Two shielded ball bearings sit on a 15.01 mm shaft, and this part keeps their inner rings 3.0 mm apart, which in turn sets the height of a preload spring between the outer rings. The inner rings' faces reach out to 17.9 mm diameter and the stationary shields begin at 18.3 mm; the part turns with the shaft, and at assembly the second ring is pressed down on it with about 500 N. We need 1,500 a year.

The length matters most here, as it places the second bearing and so the spring's height. A plain ring does it, turned from 6061-T6 tube, parted off and faced to 3.0 mm.

The outside is 17.5 mm: it bears on the inner rings alone and passes the shields with 0.4 mm to spare. The bore is 15.1 mm, so it slides over the shaft without scraping the bearing seat. All edges are broken by 0.2 mm, to keep burrs off the ring faces.

The flat faces left between 15.5 and 17.1 mm measure 41 mm², so pressing with 500 N gives 12 MPa. Aluminium takes that easily, and steel would only add weight.

CAD program (OpenSCAD, mm):

```openscad
// Bearing spacer.

$fn = 96;

edge = 0.2;
outside = 17.5;
bore = 15.1;  // between the inner rings
high = 3;

rotate_extrude()
    polygon([
        [bore / 2 + edge, 0],
        [outside / 2 - edge, 0],
        [outside / 2, edge],
        [outside / 2, high - edge],
        [outside / 2 - edge, high],
        [bore / 2 + edge, high],
        [bore / 2, high - edge],
        [bore / 2, edge]
    ]);
```
